A lift carriage on a hedge-trimming cart is an 8 mm steel plate with a tongue 80 mm wide. The tongue carries a hinge column for the cutter. It bends too much alone, so two equal stiffeners go underneath, one at each side of the middle line.

Measure from the carriage's centre toward the hinge, and down from the plate's underside. The tongue leaves the body at 86 mm and ends at 330. The column's axis is at 290. When a wheel drops (3 g) the bending moment is up to 180 N m at 86 mm and 115 N m at 270 mm.

A lift nut 50 mm across sits on the middle line at 30 mm, and may drop 20 mm. An M12x1 switch must then see it from the side, 22 mm down. At its lowest the plate is 63 mm above the tower's base, and 25 mm must stay free for fingers. Outdoor use; 300 a year.

The 80 x 8 tongue alone would see about 210 MPa at its root, close to the yield of S235. Depth below the plate is the cure, and the finger gap allows 38 mm of it. I use 36, which leaves 27 free.

The rib is 6 mm S235 plate on edge. It is 36 deep from the lift nut to 106 mm out, past the root of the tongue. From there it tapers to 18 at its end, since the moment falls toward the hinge. With both ribs welded on, the stress is about 32 MPa at the root and 45 just inboard of the column.

It ends at 315 mm, 25 past the column's axis. The other way it runs 70 mm beyond the carriage's centre, to spread the load into the body.

A hole tapped M12x1, drawn at the thread's 12 mm but cut at 11, holds the switch 22 mm down, where it sees the nut once that has dropped. Both ribs have it, so there is one part to cut.

The model, in CadQuery:

```python
"""Arm rib. The origin is at the carriage's centre, on the plate's underside; x runs away from the hinge, and y downward."""

import cadquery as cq

PLATE_T = 6
SCREW_Y = -30
FLOAT_SWITCH_Z = 22
CARRIAGE_W = 172
RIB_H = 36
RIB_END_H = 18
RIB_FROM = 70
FOLD_Y = -290

outline = [
    (RIB_FROM, 0),
    (FOLD_Y - 25, 0),
    (FOLD_Y - 25, RIB_END_H),
    (-CARRIAGE_W / 2 - 20, RIB_H),
    (SCREW_Y, RIB_H),
    (RIB_FROM, RIB_END_H),
]

result = (
    cq.Workplane("XY")
    .polyline(outline)
    .close()
    .extrude(PLATE_T)
    .edges("|Z")
    .fillet(2)
    .faces(">Z")
    .workplane(origin=(0, 0, 0))
    .pushPoints([(SCREW_Y, FLOAT_SWITCH_Z)])
    .hole(12)
)
```
